- Job: ties the two front columns of a machine tower together and closes the front between them.
- Columns: inner faces 1700 mm apart, 150 mm deep. The panel's front lies 3 mm behind their front faces.
- Ends: a separate plate, 4 mm thick, 230 mm high and 42 mm deep, sits behind the panel's face at each end, centred on its height. It is welded to the panel and bolts to the column.
- Height to cover: 320 to 332 mm, because another panel follows directly.
- Load: a person leaning on the middle with 300 N.
- Spilled granules should slide off the upper front edge.
- Need: 60 a year, painted, indoors.

A flat 2 mm sheet across 1700 mm would give way under a leaning person, so the stiffness has to come from folds. The bottom edge turns back by 70 mm. The top leans back at 45 degrees over 40 mm, which stiffens that edge and lets granules slide off forward.

The folded section has about 218,000 mm⁴ against pushing from the front. With 300 N in the middle it bends by 300 x 1700³ / (48 x 210,000 x 218,000) = 0.7 mm, leaving twist aside.

The panel is 330 mm high and fills the full 1700 mm between the columns, so it also sets their spacing. The upright face runs 290 mm before the slope begins, which leaves a flat seat for the 230 mm end plates. S235 sheet is laser-cut and bent; two folds need no special tool. The panel itself has no holes, as all bolts go through the end plates.

The model, in OpenSCAD:

```openscad
// Cross panel. A folded panel between the front columns, open toward +y.

$fn = 96;

BEND_RATIO = 1.5;  // inside radius of all bends, in sheet thicknesses
COLUMN = [150, 150, 5];
COLUMN_X = 925;
INSIDE_X = COLUMN_X - COLUMN[0] / 2;
CLEAR_WIDTH = 2 * INSIDE_X;
CROSS_HEIGHT = 330;
CROSS_BEVEL = 40;
COVER_SHEET = 2;

function unit(v) = v / norm(v);
function left(v) = unit([-v[1], v[0]]);

// The outside radius of a bend.
function bend_zone(thickness) = (BEND_RATIO + 1) * thickness;

// The points of a corner between two neighbours, rounded by a radius.
function rounded(before, corner, after, radius) =
    let (
        back = unit(before - corner),
        on = unit(after - corner),
        half = acos(back * on) / 2,
        centre = corner + unit(back + on) * radius / sin(half),
        first = corner + back * radius / tan(half) - centre,
        start = atan2(first[1], first[0]),
        sweep = sign(cross(on, back)) * (180 - 2 * half),
        steps = ceil(abs(sweep) * $fn / 360)
    )
    [for (i = [0:steps])
        let (a = start + sweep * i / steps)
        centre + radius * [cos(a), sin(a)]];

// One face of a bent sheet: its ends stay sharp, its bends are rounded.
function face(path, radius) =
    let (last = len(path) - 1)
    [
        path[0],
        for (i = [1:last - 1]) each rounded(path[i - 1], path[i], path[i + 1], radius),
        path[last]
    ];

// The section of a sheet bent to the left: one face runs through the points, the metal lies to their left.
module folded(thickness, path) {
    last = len(path) - 1;
    lefts = [for (i = [0:last - 1]) left(path[i + 1] - path[i])];
    other = [for (i = [0:last])
        let (before = lefts[max(i - 1, 0)], after = lefts[min(i, last - 1)])
        path[i] + (before + after) * thickness / (1 + before * after)];
    near = face(path, bend_zone(thickness));
    far = face(other, BEND_RATIO * thickness);
    polygon([each near, for (i = [len(far) - 1:-1:0]) far[i]]);
}

low = -CROSS_HEIGHT / 2;
high = CROSS_HEIGHT / 2;

rotate([90, 0, 90])
    linear_extrude(height = CLEAR_WIDTH, center = true)
        folded(COVER_SHEET, [[CROSS_BEVEL, high], [0, high - CROSS_BEVEL], [0, low], [70, low]]);
```
